Each wheel axle of a skid-steered robot runs in a housing mounted on the tub's side wall, which is 7 mm thick there with a 50.4 mm hole and four M6 threads on a 68 mm circle. Counted from the wall's outer face, a sealed 6004 bearing (20 x 42 x 12) is centred 6 mm inside and must float, a 6005 (25 x 47 x 12) is centred 24 mm outside and must locate the axle, and a 30 x 47 x 7 shaft seal follows it; a pulley begins 19 mm inside and the wheel's hub 42.5 mm outside. Skidding brings in up to 34 N m from the tyre, and the belt's two runs together pull with up to 2,400 N, 33 mm inside the wall's face. Water must not pass into the tub, and the seal should be renewable with just the wheel off.

The two bearing seats must be in line, so I want both bored in one setting. The bores step down from the outside inward: 47 mm for the 6005 and the seal, a 43 mm relief, then 42 mm for the 6004. One boring bar reaches them all from the nose, and axle, bearings and seal go in the same way. A circlip groove behind the 6005 holds it against its shoulder. The 6004's seat has no shoulder, so that bearing floats.

I turn the housing from 6061-T6 bar, light and easy to cut. A 50 mm spigot centres it in the wall and leaves at least 3.6 mm round the inner bearing. An 86 mm flange, 8 mm thick, spreads the tyre's tilting moment over the wall. A groove in its face takes a 78 x 2 mm O-ring outside the four screw holes. The ring can't stop water that comes in through these holes, so each screw needs a bonded seal under its head, 11 mm across and 1 mm thick. The nose ends 40 mm out, 2.5 mm short of the hub.

The model, in build123d:

```python
"""Bearing housing. Bored from the nose in one setting. Axle, bearings and seal all go in from there, so a seal is renewed with just the wheel off.
Names that end in _X are distances from the robot's middle plane; the part itself has z = 0 at the wall's outer face, and z points outward."""

from math import cos, radians, sin
from build123d import *

CLEAR = {3: 3.4, 4: 4.5, 5: 5.5, 6: 6.6, 8: 9}  # clearance holes
TUB_X = 160
INNER_BEARING, OUTER_BEARING, BEARING_W = (20, 42), (25, 47), 12  # bore and outside of a 6004, which floats, and a 6005, which locates
INNER_BEARING_X, OUTER_BEARING_X = 148, 178
SHOULDER_X, COLLAR_X = INNER_BEARING_X + BEARING_W, OUTER_BEARING_X + BEARING_W
HOUSING_IN_X, HOUSING_OUT_X, HOUSING_RELIEF_D = 145, 200, 43
SPIGOT_D = 50
SPIGOT_RELIEF = (49.3, 1.5)
NOSE_D = 56
HOUSING_FLANGE_D, HOUSING_FLANGE_T, HOUSING_PCD = 86, 8, 68
O_RING, O_GROOVE_W, O_GROOVE_DEPTH = (78, 2), 2.8, 1.5  # lies outside the screws
BORE_CLIP = (49.5, 1.75, 1.85, 4.4)  # DIN 472 for 47: groove's diameter, clip's thickness, groove's width, width of the clip's back
ON_BASE = (Align.CENTER, Align.CENTER, Align.MIN)


def outline(plane, corners, rounds=()):
    """A sketch of a polygon; rounds lists (number of a corner, radius)."""
    with BuildSketch() as sketch:
        Polygon(*corners, align=None)
        for k, radius in rounds:
            fillet(sketch.vertices().sort_by_distance((*corners[k], 0))[0], radius)
    face = sketch.face()
    return plane * (face if face.normal_at().Z > 0 else -face)


def turned(profile, rounds=()):
    """The half section of a round piece, from (diameter, z) pairs."""
    return outline(Plane.XZ, [(d / 2, z) for d, z in profile], rounds)


def bolt_circle(pcd):
    """Four places on a circle, on the diagonals."""
    return [(pcd / 2 * cos(radians(a)), pcd / 2 * sin(radians(a))) for a in (45, 135, 225, 315)]


def add_groove(d, width, z):
    """Cuts a groove round a shaft, down to d; z is its upper flank."""
    revolve(Rot(0, 0, 180) * turned([(d, z - width), (d + 8, z - width), (d + 8, z), (d, z)]), Axis.Z, mode=Mode.SUBTRACT)


def from_datum(profile, datum):
    return [(d, x - datum) for d, x in profile]


INNER_SEAT, OUTER_SEAT = INNER_BEARING[1] + 0.01, OUTER_BEARING[1] - 0.01  # H7 and M7
FLANGE_X = TUB_X + HOUSING_FLANGE_T
HOUSING_OUTSIDE = from_datum([
    (SPIGOT_D - 2, HOUSING_IN_X), (SPIGOT_D, HOUSING_IN_X + 1), (SPIGOT_D, TUB_X), (HOUSING_FLANGE_D - 1, TUB_X), (HOUSING_FLANGE_D, TUB_X + 0.5),
    (HOUSING_FLANGE_D, FLANGE_X - 0.5), (HOUSING_FLANGE_D - 1, FLANGE_X), (NOSE_D + 1, FLANGE_X), (NOSE_D, FLANGE_X + 0.5),
    (NOSE_D, HOUSING_OUT_X - 1), (NOSE_D - 2, HOUSING_OUT_X)], TUB_X)
HOUSING_BORE = from_datum([
    (INNER_SEAT, HOUSING_IN_X), (INNER_SEAT, SHOULDER_X + 1), (HOUSING_RELIEF_D, SHOULDER_X + 3), (HOUSING_RELIEF_D, OUTER_BEARING_X),
    (OUTER_SEAT, OUTER_BEARING_X), (OUTER_SEAT, HOUSING_OUT_X - 1.2), (OUTER_BEARING[1] + 1, HOUSING_OUT_X)], TUB_X)
O_GROOVE_R = (O_RING[0] + O_RING[1]) / 2

groove, _, width, _ = BORE_CLIP
with BuildPart() as housing:
    revolve(turned(HOUSING_OUTSIDE + HOUSING_BORE[::-1]), Axis.Z)
    with Locations((0, 0, COLLAR_X - TUB_X)):
        Cylinder(groove / 2, width, align=ON_BASE, mode=Mode.SUBTRACT)
    add_groove(*SPIGOT_RELIEF, 0)
    with BuildSketch():
        Circle(O_GROOVE_R + O_GROOVE_W / 2)
        Circle(O_GROOVE_R - O_GROOVE_W / 2, mode=Mode.SUBTRACT)
    extrude(amount=O_GROOVE_DEPTH, mode=Mode.SUBTRACT)
    with Locations(bolt_circle(HOUSING_PCD)):
        Cylinder(CLEAR[6] / 2, HOUSING_FLANGE_T, align=ON_BASE, mode=Mode.SUBTRACT)

result = housing.part
```
